Design the anticlockwise propeller, as seen from above, of a palm-sized indoor drone. It sits below its motor and pushes up. Heights are from the rotor's flat lower face, up positive.

- Shaft: 1.5 mm, 0 to -0.005, hardened, ending at -2.9 mm with a 0.15 mm chamfer. Torque 1.9 mN m.
- Rotor: 10.5 mm across, from 0 to 5.3 mm, with vents in its lower face that need air.
- A guard ring of 42 mm bore surrounds it. Spokes above slope from about 7.5 mm height at the motor to 1.8 mm at the ring.
- Thrust 0.25 N at about 38,000 rpm; up to 65,250 rpm free.
- Owners replace it after crashes. No extra fastener, and removal must not pull on the motor's bearings.
- 200,000 a year.

With no fastener allowed, the hub grips the shaft. A 1.47 mm bore in moulded polycarbonate presses with about 27 MPa over 1.45 mm of contact. With friction of 0.2 it holds some 28 mN m, far above 1.9. Hoop stress is about 37 MPa when new, so the grip ages and the propeller counts as a wearing part. The bore is open below, so a puller's pin can push the shaft out.

So short a grip would let the propeller tilt. A cup therefore surrounds the rotor, and six pads in it stop on the lower face and guide the outside with 0.1 mm of play. Three ovals in the cup's end admit air.

Three blades reach 40 mm, about 1 mm clear of the guard. The 23 mm pitch gives 14.6 m/s at 38,000 rpm, above the 9 m/s that the thrust needs through the disc. Walls are 1.05 mm for reliable filling; the blades' tails thin to 0.2 mm to save some drag.

The part in build123d (millimetres):

```python
"""Propeller CCW. z points up, and the rotor's flat lower face, the brief's zero height, lies at z = 13.3 (BELL_Z)."""

import functools
import math
from build123d import *

SHAFT_D = 1.5
BELL_D = 10.5
BELL_Z = 13.3
PROP_D, PROP_PITCH, BLADES = 40, 23, 3
CUP_D, CUP_Z, CUP_TOP, CUP_DRAFT, BLADE_ROOT = 12.9, 10.4, 17.1, 1, 6.1
PROP_WALL = 1.05  # of cup and blades: polycarbonate fills no less than 1
LANDS, LAND_ARC, LAND_STOP, LAND_L, LAND_RAMP, CUP_PLAY = 6, 18, 0.5, 1, 1, 0.1  # pads in the cup stand on the bell and guide on its skin
OPENING_R, OPENING, WEB_TOP = 3.45, (1.35, 2.4), 12.4  # three ovals in the cup's end
PROP_HUB_D, HUB_PRESS, HUB_GRIP, HUB_MOUTH = 3.9, 0.03, 1.6, 1.8
BLADE = [  # radius, y and z of the leading edge, y of the trailing edge, camber
    (3, 4.4, 16.4, -4.2, 0.4), (6.5, 4.9, 16.4, -3.9, 0.55), (9.5, 4.8, 16.3, -3.3, 0.6), (13, 4.1, 15.8, -3.1, 0.55),
    (16.5, 2.9, 15.2, -3.4, 0.4), (18.8, 1.3, 14.6, -3.6, 0.3), (20.3, -0.6, 14.1, -3.6, 0.15)]
BLADE_NOSE, BLADE_TAIL, BLADE_EDGE = 1, 1.5, 0.2  # an oval nose, and a tail that runs out to a fine edge: the longest that fills


def tan(angle):
    return math.tan(math.radians(angle))


def level(z):
    return Plane.XY.offset(z)


def eased(rows, count):
    """Rows at even steps of their first column, on curves that pass through the given ones and never overshoot them."""
    steps = [b[0] - a[0] for a, b in zip(rows, rows[1:])]
    rates = [[(v - u) / h for u, v in zip(a, b)] for a, b, h in zip(rows, rows[1:], steps)]
    slopes = [rates[0], *([2 * p * q / (p + q) if p * q > 0 else 0 for p, q in zip(a, b)] for a, b in zip(rates, rates[1:])), rates[-1]]
    out = []
    for i in range(count):
        x = rows[0][0] + i * sum(steps) / (count - 1)
        k = max(j for j in range(len(steps)) if j == 0 or rows[j][0] <= x)
        t, h = (x - rows[k][0]) / steps[k], steps[k]
        out.append([(1 + 2 * t) * (1 - t) ** 2 * a + t * (1 - t) ** 2 * h * p + t * t * (3 - 2 * t) * b + t * t * (t - 1) * h * q
                    for a, b, p, q in zip(rows[k], rows[k + 1], slopes[k], slopes[k + 1])])
    return out


def pin(d, z0, z1, draft=0.0):
    """A round that is d across at z0 and widens upward by the draft."""
    with BuildPart() as part:
        with BuildSketch(level(z0)):
            Circle(d / 2)
        extrude(amount=z1 - z0, taper=-draft)
    return part.part


def blade_mean(row, t):
    """A point of a blade section's mean line, t from the leading edge (0) to the trailing edge (1). The chord follows the pitch."""
    r, lead_y, lead_z, trail_y, camber = row
    chord = Vector(1, PROP_PITCH / (2 * math.pi * max(r, BLADE_ROOT))) * (trail_y - lead_y)
    return Vector(lead_y, lead_z) + chord * t + Vector(chord.Y, -chord.X).normalized() * (4 * camber * t * (1 - t))


@functools.cache
def blade_body():
    rows, sections = eased(BLADE, 12), []
    for inner, here, outer in zip([rows[0]] + rows, rows, rows[1:] + [rows[-1]]):
        back, face = [], []
        chord = (blade_mean(here, 1) - blade_mean(here, 0)).length
        nose, tail = BLADE_NOSE / chord, BLADE_TAIL / chord
        stations = [(nose * (1 - math.cos(a)), PROP_WALL * math.sin(a)) for a in map(math.radians, (12, 35, 60, 90))]
        stations += [(nose + k * (1 - tail - nose), PROP_WALL) for k in (0.15, 0.5, 0.85)]
        stations += [(1 - tail * (1 - k), PROP_WALL - (PROP_WALL - BLADE_EDGE) * k * k) for k in (0, 0.35, 0.7, 1)]
        for t, thickness in stations:
            along, out = blade_mean(here, t + 0.01) - blade_mean(here, t - 0.01), blade_mean(outer, t) - blade_mean(inner, t)
            normal = Vector(0, along.X, along.Y).cross(Vector(outer[0] - inner[0], out.X, out.Y)).normalized()
            half = Vector(0, thickness / 2 / abs(normal.Z))
            back.append(blade_mean(here, t) + half)
            face.append(blade_mean(here, t) - half)
        with BuildSketch(Plane.YZ.offset(here[0])) as section:
            with BuildLine():
                Spline(*back)
                Spline(*face)
                Line(back[0], face[0])
                Line(back[-1], face[-1])
            make_face()
        sections.append(section.sketch.face())
    with BuildPart() as blade:
        loft(sections)
        Cylinder(PROP_D / 2, 50, mode=Mode.INTERSECT)
    return blade.part


@functools.cache
def make_propeller_ccw():
    pilot, stop, floor = (BELL_D + CUP_PLAY) / 2, BELL_D / 2 - LAND_STOP, CUP_Z + PROP_WALL
    wall = lambda z: CUP_D / 2 - PROP_WALL - (CUP_TOP - z) * tan(CUP_DRAFT)
    grip, hub_top, ramp = (SHAFT_D - HUB_PRESS) / 2, BELL_Z - 0.2, BELL_Z + LAND_L + LAND_RAMP
    with BuildPart() as land:
        with BuildSketch(Plane.XZ):
            Polygon((stop - 0.05, floor), (wall(floor) + 0.1, floor), (wall(ramp) + 0.1, ramp), (pilot, BELL_Z + LAND_L), (pilot, BELL_Z), (stop, BELL_Z), align=None)
        revolve(axis=Axis.Z, revolution_arc=LAND_ARC)
    with BuildPart() as prop:
        add(pin(2 * (wall(CUP_Z) + PROP_WALL), CUP_Z, CUP_TOP, CUP_DRAFT))
        fillet(prop.edges().sort_by(Axis.Z)[0], 0.6)
        with PolarLocations(0, BLADES):
            add(blade_body())
        with BuildSketch(Plane.XZ):  # the room for the bell
            Polygon((PROP_HUB_D / 2 + 0.05, floor), (wall(floor), floor), (wall(CUP_TOP + 1), CUP_TOP + 1), (0, CUP_TOP + 1), (0, hub_top), (PROP_HUB_D / 2, hub_top), align=None)
        revolve(axis=Axis.Z, mode=Mode.SUBTRACT)
        with PolarLocations(0, LANDS, (360 / LANDS - LAND_ARC) / 2):
            add(land.part)
        with BuildSketch(level(CUP_Z)):
            with PolarLocations(OPENING_R, BLADES, 180 / BLADES):
                Ellipse(*OPENING)
        extrude(amount=PROP_WALL, mode=Mode.SUBTRACT)
        with BuildSketch(level(floor)):  # a rib on each web
            with PolarLocations(PROP_HUB_D / 2 - 0.3, BLADES):
                Rectangle(wall(floor) - PROP_HUB_D / 2 + 0.5, PROP_WALL, align=(Align.MIN, Align.CENTER))
        extrude(amount=WEB_TOP - floor)
        add(turned((0, CUP_Z), (grip, CUP_Z), (grip, CUP_Z + HUB_GRIP), (HUB_MOUTH / 2, hub_top), (0, hub_top)), mode=Mode.SUBTRACT)
    return prop.part


def turned(*profile):
    """A round piece about z from its half section: radius, height."""
    with BuildPart() as part:
        with BuildSketch(Plane.XZ):
            Polygon(*profile, align=None)
        revolve(axis=Axis.Z)
    return part.part


result = make_propeller_ccw()
```
